A sprung cover guards the emergency call key in a car's roof. It carries a heart-shaped cam: one push latches the cover shut, the next frees it. Needed is the fixed follower that runs round this cam.

Datum: centre of the cam's notch, at the cam's outer face.

- The cam is 1.5 mm high and laid out for a round follower of 0.6 mm. It stands on a plate, whose end is bevelled to lead the follower in. The cover has 0.4 mm of side play each way.
- The follower rests in the notch when latched. Free, it must stand 1.8 mm forward of it, within 1 mm. On the way in, the cam pushes it 1.74 mm rearward of the notch, and on the way out 3.3 mm forward.
- The latched cover pulls it down with 0.7 N.
- Its support is a boss 23.5 mm above the notch, with its middle 7 mm forward and 0.7 mm inward of the cam's face. The boss has a hole for a 2.2 mm screw. A groove 0.7 mm wide leads there, 0.8 mm outside the cam's face.
- The deck between, 15.3 to 17.3 mm above the notch, has a window from 1.9 mm rearward to 2.4 mm forward.
- Cabin roof, up to 85 °C; 150,000 a year.

Follower, spring and fixing can be one bent wire, with no pivot to wear or rattle. Stainless spring steel 301 of 0.6 mm fits the cam and needs no plating.

The pin is 2.1 mm long from the leg's centre line. With the cover in the middle of its side play, it reaches 1.3 mm over the cam and stays 0.2 mm off the plate behind. At one end of the play it still reaches 0.9 mm; at the other the plate bends the leg aside by 0.2 mm, which it bears easily. The leg hangs 23.8 mm from its support and is the spring. At the cam's widest point it is bent 1.8 + 1.74 = 3.54 mm. Clamped at its top, the leg would take 3 x 190,000 x 0.00636 x 3.54 / 23.8³ = 0.95 N. But the groove is open above, so the run springs too, as far as the screw's head about 5.5 mm away. That leaves 0.95 / (1 + 3 x 5.5 / 23.8) = 0.56 N and about 630 MPa at the top, which hard spring wire carries. On the way out, the leg moves forward in the deck's window by at most 3.3 x 8.5 / 23.8 = 1.2 mm; with half the wire that is 1.5 mm of the 2.4 mm there.

A 7 mm run lies in the groove, so the leg cannot turn about the screw. The eye closes 190° round the screw with 2.4 mm inside. The bends have a centre-line radius of 0.9 mm, one and a half wire diameters. The wire is drawn in its latched place; the forward set is added in bending.

The model, in OpenSCAD:

```openscad
/*
SOS latch.

The origin is where the centre lines of pin and leg would cross, 0.8 mm outside the cam's face.
X points outward from the cam, Y forward and Z up.
*/

$fn = 96;

SMALL_CLEAR = 2.4;
LATCH_R = 1.5;
LATCH_RUN = 7;
LATCH_EYE = 190;
SOS_LATCH = [0.6, 2.1, 23.8];

eps = 0.01;

// A wire of diameter d, bent about Z from the X axis on.
module bend(d, r, angle) {
    rotate_extrude(angle = angle)
        translate([r, 0])
            circle(d = d);
}

// Pin, leg, a short run and an eye.
module latch_wire(latch) {
    d = latch[0];
    pin = latch[1];
    leg = latch[2];
    r = LATCH_R * d;
    eye_r = (SMALL_CLEAR + d) / 2;

    // pin
    translate([-pin, 0, 0])
        rotate([0, 90, 0])
            cylinder(h = pin - r + eps, d = d);
    translate([-r, 0, r])
        rotate([-90, 0, 0])
            bend(d, r, 90);

    // leg
    translate([0, 0, r - eps])
        cylinder(h = leg - 2 * r + 2 * eps, d = d);
    translate([0, r, leg - r])
        rotate([90, 0, -90])
            bend(d, r, 90);

    // run
    translate([0, r - eps, leg])
        rotate([-90, 0, 0])
            cylinder(h = LATCH_RUN - r + 2 * eps, d = d);

    // eye
    translate([-eye_r, LATCH_RUN, leg])
        bend(d, eye_r, LATCH_EYE);
}

latch_wire(SOS_LATCH);
```
